- Purpose: lines the light path of a small XY stage, so that a dropped screw or chip cannot fall into the mechanism around it.
- Below: a fixed base with a 42 mm bore. Its shoulder lies 1 mm above the stage's underside, which is the datum, and has a 40 mm opening.
- Around: two rings with 43 mm bores, moving up to 0.2 mm to each side. Touching them would spoil nanometre motion.
- Above: a moving table with a 40 mm opening. Its underside is at 24.4 mm, and may dip 0.1 mm when leaned on.
- Light: the full 40 mm must stay free, with little stray reflection.
- Load: none beyond its own weight.
- Clean-room air, wiped with isopropanol.
- 300 a year.

Only about 1 mm is available between the light path and the base's bore, so this is a thin tube. I turn it from 6061 tube in one chucking and anodise it black against reflections.

The outside is 41.95 mm, which leaves 0.05 mm on diameter for adhesive in the 42 mm seat. The bore is 40 mm, so the wall is 0.975 mm. Round the sleeve the rings have (43 - 41.95)/2 = 0.525 mm. At their stops they still clear it by about 0.3 mm.

It is 23 mm long. Standing on the shoulder at 1 mm, it ends at 24 mm, 0.4 mm below the table, and 0.3 mm remains when the table dips. The wall is closed all round: through a slit of even 0.5 mm, any thinner chip could pass into the mechanism. Fitting needs no slit either, as the sleeve is already 0.05 mm smaller than its seat. The 0.4 mm gap above the rim has to stay, to keep the moving table free, and a chip thinner than that can still slip in there. So the table's opening must also be covered while anyone works above it.

The model, in OpenSCAD:

```openscad
// Sleeve. z = 0 is its lower end, which stands on the base's shoulder, 1 mm above the stage's underside.

$fn = 192;

HEIGHT = 30;
APERTURE = 40;
PLATE = 5.6;  // the base's floor and the top plate
AIR = 0.4;  // above and below the two rings
SLEEVE_SEAT_D = 42;
SLEEVE_Z = 1;
GLUE = 0.05;
SLEEVE_D = SLEEVE_SEAT_D - GLUE;
SLEEVE_L = HEIGHT - PLATE - AIR - SLEEVE_Z;

module sleeve() {
    linear_extrude(height = SLEEVE_L)
        difference() {
            circle(d = SLEEVE_D);
            circle(d = APERTURE);
        }
}

sleeve();
```
